- Keeps dust and drips out of three round joints of a probe body, 148 to 150 mm across.
- Groove in each joint, measured from the body's axis: radius 69.25 to 72.75 mm.
- With the joint closed, the height from groove floor to mating face is 2.1 mm.
- One joint is a twist-on dome that has 0.3 mm of axial play, so its height varies from 1.8 to 2.1 mm. The dome slides over the seal as it turns by 16°.
- The dome's flat face begins at radius 69.5 mm.
- Only light force is available: the dome is closed by hand.
- −10 to 60 °C. No water pressure.
- 60 a year, the same for all three joints.

Hand force and a moving joint call for soft closed-cell foam; a solid rubber cord would be too stiff for a twist by hand. I cut flat rings from self-adhesive EPDM sheet by laser, so there is no tool to pay for. The adhesive keeps the ring in its groove while the dome slides over it.

Thickness is the main choice. At 3 mm, the 2.1 mm height squeezes the foam by 30%, and the dome's play takes that to 40% at most. With 2.5 mm foam the squeeze would swing from 16 to 28%, which is little for a dusty joint.

The ring runs from radius 69.5 to 72.5 mm. Its inner edge meets the start of the dome's flat face, and 0.25 mm is left on each side in the groove for the foam to spread.

The model, in FreeCAD:

```python
"""Ring gasket."""

import FreeCAD as App
import Part
from FreeCAD import Vector

GASKET_W = 3
RING_GASKET_R = 69.5
RING_GASKET_T = 3

outer = Part.makeCylinder(RING_GASKET_R + GASKET_W, RING_GASKET_T)
inner = Part.makeCylinder(RING_GASKET_R, RING_GASKET_T)
gasket = outer.cut(inner)

result = gasket
Part.show(result)
```
